- Purpose: hold the video antenna behind the tail of a racing quadcopter.
- Datum: midway between two vertical posts, on the lower deck's upper face, mm.
- Posts: 4 mm across, knurled, at 9.75 mm each side. The mount slides on from above before the upper deck is fitted.
- Antenna: 2.8 g, on a 4 mm stem 12 mm long that leans back 20 degrees. The stem's top is 7.8 mm behind the posts and 22.7 mm above the datum. A thin coax leaves its lower end.
- Room: 8 to 25 mm above the datum; the receiver is below and the upper deck above.
- In a 100 g landing the antenna pulls with 2.7 N. It should bend away in a crash and be replaceable without tools.
- 500 a year.

TPU lets the antenna fold back in a crash, and it grips both posts and stem without screws. All three bores are 3.8 mm on 4 mm parts.

Two round sleeves, with 1.5 mm of wall, are joined by a web 2.4 mm thick. Using both posts stops the mount from turning. A boss 6.8 mm wide stands back from the web and carries the leaning bore.

Everything is 6 mm high. That gives the stem 6.4 mm of grip along its lean. About 2.6 mm of stem comes out below, so the coax leaves freely.

The leaning bore is the moulding problem, since a straight pin at 20 degrees would lock the mould. Two pins that meet inside the bore, one from each mould half, can't form it round either: the bore shifts 2.2 mm over its height, so they would leave it 0.3 mm too narrow on each side halfway up. A 3.8 mm pin that runs through one mould half at 20 degrees, and is drawn out by hand before the mould opens, forms it without a driven slide. That keeps the tool simple for 500 a year.

The model, in build123d:

```python
"""Tail mount. Bridges the rear posts and holds the video antenna's stem.

The solid's origin is midway between the posts on the mount's underside, 13.9 mm above the lower deck's upper face; +y points backward.
TAIL_MOUNT_Z and ANTENNA_Z count from the ground, 6.6 mm below that face; ANTENNA_Y counts from 56.5 mm ahead of the posts.
"""

import math
from build123d import *

POST_D = 4
REAR_POST = (9.75, 56.5)
GRIP = 0.2  # TPU bores are this much under what they hold
TAIL_MOUNT_Z, TAIL_MOUNT_H, TAIL_WALL, TAIL_WEB = 20.5, 6, 1.4, 2.4
ANTENNA_Y, ANTENNA_Z, ANTENNA_LEAN = 64.3, 29.3, 20  # the foot of its neck
STEM_D = 4
STEM_L = 12
SIDES = (1, -1)


def both_sides(points):
    return [(side * x, y) for x, y in points for side in SIDES]


ANTENNA = Pos(0, ANTENNA_Y, ANTENNA_Z) * Rot(X=-ANTENNA_LEAN)
TAIL_MOUNT = Pos(0, REAR_POST[1], TAIL_MOUNT_Z)

stem = TAIL_MOUNT.inverse() * ANTENNA
socket_y = stem.position.Y - (stem.position.Z - TAIL_MOUNT_H / 2) * math.tan(math.radians(ANTENNA_LEAN))
sleeves = both_sides([(REAR_POST[0], 0)])
with BuildPart() as mount:
    with BuildSketch() as plan:
        Rectangle(2 * REAR_POST[0], TAIL_WEB)
        with Locations(*sleeves):
            Circle(POST_D / 2 + TAIL_WALL)
        with Locations((0, socket_y - 1)):
            SlotCenterToCenter(5, STEM_D + 2 * TAIL_WALL, rotation=90)
    extrude(amount=TAIL_MOUNT_H)
    with Locations(*sleeves):
        Hole((POST_D - GRIP) / 2)
    with Locations(stem):
        Cylinder((STEM_D - GRIP) / 2, 3 * STEM_L, mode=Mode.SUBTRACT)

result = mount.part
```
